- Pushes a live contact bridge outward when a cam turns, and keeps it insulated from the cam.
- Measured from the cam's axis, pole open: cam rim at 11.3 mm, underside of the bridge at 19.7 mm, fixed spring wall at 28.7 mm.
- The bridge is 2 mm copper, 13 mm wide along the cam's axis. Notches 4.3 mm long in both edges leave 11 mm between them. It must be able to rock a little.
- A spring of 11 mm outside diameter stands on the bridge and presses with 31 N.
- Stroke: 3.6 mm inward to close.
- Guides 4.3 mm apart stand below and above the bridge, in a room 15.1 mm deep along the cam's axis.
- Switching arcs nearby; millions of strokes; 90,000 a year.

A flat fork does the whole job. Its solid foot runs from the cam to the bridge, 8.4 mm of plastic between live copper and cam. Its two prongs pass through the bridge's notches and on beside the spring.

The piece is 4 mm wide, for 0.15 mm play a side between the guides, and 14.8 mm deep in the 15.1 mm room. The fork's gap is 11.4 mm, leaving the 11 mm waist and the spring 0.2 mm a side. In the 4.3 mm notches the prongs have 0.15 mm a side; that lets the bridge rock and seat on both contacts. The prongs are 1.7 mm thick and end at 28 mm, 0.7 mm short of the spring wall with the pole open.

The nose is a full 2 mm radius, which slides smoothly over the cam's ramps. I mould it in flame-retardant glass-filled PBT, because it takes up little water and keeps its fit in the guides. It lies flat in the tool, pin-gated in the middle of the foot's flat side, 1.5 mm under the bridge, away from the nose. There the gate can pack the 4 mm foot, which would shrink hollow if fed through a 1.7 mm prong, and its mark rubs on nothing.

The part in CadQuery (millimetres):

```python
"""Follower. Lifts its bridge off the fixed contacts, and clears the cam when the pole is closed"""

import cadquery as cq

END_PLAY = 0.15
PITCH = 18.1
FLOOR = 3
LEAD_IN = 0.4
CAM_R = 11.3
FOLLOWER_W = 4
FOLLOWER_END = 28
LIFT = 3.6
CONTACT_Y = 14.3
WAIST = 11
TIP_H = 0.9
ROOM = PITCH - FLOOR - 2 * END_PLAY
BRIDGE_Y = CONTACT_Y + 2 * TIP_H + LIFT

result = (
    cq.Workplane("XY")
    .moveTo(-FOLLOWER_W / 2, CAM_R + FOLLOWER_W / 2)
    .threePointArc((0, CAM_R), (FOLLOWER_W / 2, CAM_R + FOLLOWER_W / 2))
    .lineTo(FOLLOWER_W / 2, FOLLOWER_END)
    .lineTo(-FOLLOWER_W / 2, FOLLOWER_END)
    .close()
    .extrude(ROOM / 2, both=True)
    .faces("|Z")
    .edges()
    .chamfer(LEAD_IN)
    .cut(  # the fork takes bridge and spring
        cq.Workplane("XY", origin=(0, BRIDGE_Y, 0))
        .box(ROOM, ROOM, WAIST + 0.4, centered=(True, False, True))
    )
)
```
